- Outer half of a drone arm's folding joint. It carries the arm tube and swings 100° by hand.
- Datum: the joint's middle on the arm's axis, x outward.
- Inner half: a fork 48 mm across with a 22 mm slot. The slot's floor is at x = -12, the cheeks end at x = 12, and their corners beyond the pin are rounded to 12 mm about it.
- An 8 mm pin crosses the slot 14 mm beside the axis. It runs in 10 mm bushes with 14 x 0.9 mm flanges, one on each side.
- A lock nut pulls inward on a 45° cone, 48 mm across at x = 17. Its neck, 44.3 mm in bore, slides 50 mm outward when open.
- Arm tube: carbon, 40 mm outside, starting at x = 28.
- A bundle of leads, 11 mm across, passes 5 mm off the axis, away from the pin.
- Worst load: 390 N across the arm at x = 618.
- Spray and grit. 1,200 a year.

Nearly every surface here is round about the arm's axis, so the part is turned and bored from 6061-T6 bar. Milling then leaves a 20 mm tongue, which fits the slot with both bush flanges and 0.2 mm to spare.

The collar is 44 mm across, so the open nut slides over it. Its 40.1 mm socket holds 66 mm of tube. Where the tube starts, the collar carries everything: 390 N x 0.59 m = 230 N m on 2,590 mm³, or 89 MPa. Four rivet holes at x = 77 and 87 back up the bond.

The corner beyond the pin is rounded to 11.8 mm about the pin, or it would jam as the arm swings: the slot's floor lies 12 mm from the pin, and a 12 mm rounding would rub on it. The tongue ends at x = -11.8, so that only the shoulder seats; at x = -12 the end would meet the floor at the same moment. The shoulder lies 12 mm from the pin too, and the fork's 12 mm corners would rub on it, so the fork's designer is asked to round them to 11.8 mm. The bush bore is reamed right through in one pass, so both bushes line up.

An 18 mm hole passes the leads, and tumbling rounds its edges. Hard anodising protects the cone and faces from wear. The bush bore is plugged for it, since a coat 0.05 mm thick would close the bore by as much and pinch the bushes on the pin.

The part in FreeCAD (millimetres):

```python
"""Fold tongue."""

import FreeCAD as App
import Part
from FreeCAD import Vector

LEAD_IN = 0.5  # chamfer at the mouths of seats
FOLD_R, FOLD_GAP, PIN_OFFSET = 24, 12, 14
KNUCKLE_R = FOLD_GAP - 0.2  # the rounding and the tongue's end clear the slot's floor, so only the shoulder seats
CONE_X = 17
TONGUE = 20
WIRE_HOLE, WIRE_OFFSET = 18, -5
PIN_LEAD_IN = 0.3
BUSH_D = 10
COLLAR_D, COLLAR_TO, COLLAR_SEAM, SEAM = 44, 94, 68, (2, 0.4)
SOCKET_D, SOCKET_FROM, TONGUE_BORE, FOLD_WEB = 40.1, 28, 35, 4
COLLAR_RIVETS = (77, 87)
RIVET_HOLE = 4.1
X, Y, Z = Vector(1, 0, 0), Vector(0, 1, 0), Vector(0, 0, 1)


def turn_x(profile):
    """Revolves (x, r) corners about X."""
    points = [Vector(x, r, 0) for x, r in profile]
    face = Part.Face(Part.makePolygon(points + points[:1]))
    solid = face.revolve(Vector(0, 0, 0), X, 360)
    if solid.Volume < 0:
        solid.reverse()
    return solid


def knuckle():
    """Rounds the corner beyond the pin, so that the halves can swing."""
    size = FOLD_GAP + 1
    corner = Part.makeBox(size, size, 2 * TONGUE, Vector(-size, PIN_OFFSET, -TONGUE))
    return corner.cut(Part.makeCylinder(KNUCKLE_R, 2 * TONGUE + 2, Vector(0, PIN_OFFSET, -TONGUE - 1)))


def on_cone(r):
    return CONE_X + FOLD_R - r, r


def tongue_profile():
    """(x, r) along the tongue's outside."""
    r = COLLAR_D / 2
    a, b = COLLAR_SEAM - SEAM[0] / 2, COLLAR_SEAM + SEAM[0] / 2
    groove = [(a, r), (a, r - SEAM[1]), (b, r - SEAM[1]), (b, r)]
    return [(-KNUCKLE_R, FOLD_R), on_cone(FOLD_R), on_cone(r), *groove, (COLLAR_TO - 0.6, r), (COLLAR_TO, r - 0.6)]


TONGUE_INSIDE = [
    (COLLAR_TO, SOCKET_D / 2 + LEAD_IN),
    (COLLAR_TO - LEAD_IN, SOCKET_D / 2),
    (SOCKET_FROM, SOCKET_D / 2),
    (SOCKET_FROM, TONGUE_BORE / 2),
    (FOLD_GAP + FOLD_WEB, TONGUE_BORE / 2),
]

tongue = turn_x([(-KNUCKLE_R, 0), *tongue_profile(), *TONGUE_INSIDE, (FOLD_GAP + FOLD_WEB, 0)])
tongue = tongue.cut(Part.makeCylinder(WIRE_HOLE / 2, 2 * FOLD_GAP + FOLD_WEB, Vector(-FOLD_GAP, WIRE_OFFSET, 0), X))

cheek = FOLD_R - TONGUE / 2
for z in (-FOLD_R, TONGUE / 2):
    tongue = tongue.cut(Part.makeBox(2 * FOLD_GAP, 2 * FOLD_R, cheek, Vector(-FOLD_GAP, -FOLD_R, z)))
tongue = tongue.cut(knuckle())

tongue = tongue.cut(Part.makeCylinder(BUSH_D / 2, TONGUE, Vector(0, PIN_OFFSET, -TONGUE / 2)))
for side in (-1, 1):
    mouth = Vector(0, PIN_OFFSET, side * TONGUE / 2)
    tongue = tongue.cut(
        Part.makeCone(BUSH_D / 2 + PIN_LEAD_IN, BUSH_D / 2 - PIN_LEAD_IN, 2 * PIN_LEAD_IN, mouth, Z * -side)
    )

for x in COLLAR_RIVETS:
    tongue = tongue.cut(Part.makeCylinder(RIVET_HOLE / 2, COLLAR_D + 2, Vector(x, -COLLAR_D / 2 - 1, 0), Y))

result = tongue.removeSplitter()
Part.show(result)
```
